A boat's steering cylinder needs a fitting at each oil port that turns the hose along the barrel and carries a bleed valve opposite the hose.

- Port: ISO 6149, M14 × 1.5 in a flat face; O-ring seat 2.4 mm deep, full thread from 3.4 to 12 mm.
- The fitting must aim in any direction, then be locked by a 6.5 mm nut over a 1.5 mm washer and an O-ring.
- Hose end: 9/16-24 UNEF for 3/8 in tube.
- Bleed end: 1/2-20 UNF outside. A nipple with a 90° cone shuts a 4 mm passage; its O-ring runs in an 8 mm bore.
- Hose and bleed ends share one axis, parallel to the port face and 20.5 mm from it when fitted.
- Room in front of the face: 50 mm.
- 70 bar working, 105 bar proof; salt spray.
- 4,000 a year.

Three ends in a T would waste much of a solid block, and 4,000 a year can carry a die. I hot forge the tee in CW617N brass, turn the three ends and nickel plate it. The forged body is 15 mm across.

The stem reaches 30.2 mm from the run's axis, so 9.7 mm enters the port. Its 11.7 mm waist is 5.4 mm long: 1.5 mm for the washer, 2.4 mm for the O-ring seat and 1.5 mm for one turn of aiming. Thread on the outer side of the waist carries the locknut. A 5 mm bore leaves a 3.35 mm wall there.

The hose end has a 9.6 mm socket for the tube. At the other end, the 8 mm bore finishes in a drill point, and the 4 mm passage breaks through it. The edge between them is the valve seat, so no separate seat is needed.

CAD program (CadQuery, mm):

```python
"""Tee. The origin is where the axes of run and stem cross.

The hose end points to -x, the bleed end to +x and the stem to +y; the port face lies at y = 20.5 when fitted.
"""

import math
import cadquery as cq

POINT = math.tan(math.radians(31))  # slope of a drill point
PORT = 14
PASSAGE = 4
TEE_D = 15
TEE_HALF = 22
TEE_BODY = 11
HOSE_THREAD = 14.29
HOSE_SOCKET = (9.6, 7)
BLEED_THREAD = 12.7
HOSE_RELIEF, BLEED_RELIEF, STEM_RELIEF, TEE_RELIEF_W = 12.8, 11, 11.7, 2
VALVE_D, VALVE_AT = 8, 12  # bore of the bleed valve, which ends in its cone seat
STEM_L, STEM_WAIST = 30.2, (STEM_RELIEF, 17.7, 5.4)  # ISO 6149-3 adjustable stud; the waist holds washer and O-ring over one turn of aiming
TEE_NECK = TEE_BODY + TEE_RELIEF_W
STEM_END = [(PORT - 1.8, STEM_L), (PORT, STEM_L - 0.9)]
TEE_LEAD, STEM_BORE, HOSE_MOUTH, VALVE_MOUTH = 0.8, 5, 11.2, 9
PIP_D, PIP_Y, PIP_Z = 7, 4, 8


def turned(*profile):
    """A body of revolution about z, from (diameter, z) points."""
    points = [(d / 2, z) for d, z in profile]
    return cq.Workplane("XZ").polyline(points).close().revolve(360, (0, 0), (0, 1))


def ring(outside, inside, start, width):
    return turned((inside, start), (outside, start), (outside, start + width), (inside, start + width))


def drilled(d, depth):
    """What a drill takes out, from z = 0 downward."""
    return turned((0, 0), (d, 0), (d, -depth), (0, -depth - POINT * d / 2))


def countersink(d):
    """What a 90 degree countersink takes out, from z = 0 downward."""
    return turned((0, 0), (d, 0), (0, -d / 2))


def along_x(body, way):
    return body.rotate((0, 0, 0), (0, 1, 0), way)


def along_y(body):
    return body.rotate((0, 0, 0), (1, 0, 0), -90)


def tee_body():
    """The part of the tee that stays as forged."""
    run = cq.Workplane("YZ").circle(TEE_D / 2).extrude(TEE_BODY, both=True)
    branch = along_y(turned((0, 0), (TEE_D - 0.6, 0), (TEE_D, TEE_BODY), (0, TEE_BODY)))
    pip = cq.Workplane("XY").center(0, PIP_Y).circle(PIP_D / 2 + 0.5).extrude(PIP_Z, both=True, taper=5)
    return run.union(branch).union(pip)


def tee_end(thread, relief):
    return [(0, TEE_BODY), (relief, TEE_BODY), (relief, TEE_NECK), (thread, TEE_NECK)]


tee = tee_body()
for way, thread, relief in ((-90, HOSE_THREAD, HOSE_RELIEF), (90, BLEED_THREAD, BLEED_RELIEF)):
    end = turned(*tee_end(thread, relief), (thread, TEE_HALF - TEE_LEAD), (thread - 2 * TEE_LEAD, TEE_HALF), (0, TEE_HALF))
    tee = tee.union(along_x(end, way))
tee = tee.union(along_y(turned(*tee_end(PORT, STEM_RELIEF), *reversed(STEM_END), (0, STEM_L))))
tee = tee.cut(along_y(ring(TEE_D, *STEM_WAIST)))

for way, x, bore, mouth in (
    (-90, -TEE_HALF, HOSE_SOCKET, HOSE_MOUTH),
    (90, TEE_HALF, (VALVE_D, TEE_HALF - VALVE_AT), VALVE_MOUTH),
):
    tee = tee.cut(along_x(drilled(*bore), way).translate((x, 0, 0)))
    tee = tee.cut(along_x(countersink(mouth), way).translate((x, 0, 0)))
tee = tee.cut(cq.Workplane("YZ").circle(PASSAGE / 2).extrude(TEE_HALF, both=True))
tee = tee.cut(along_y(drilled(STEM_BORE, STEM_L)).translate((0, STEM_L, 0)))

result = tee
```
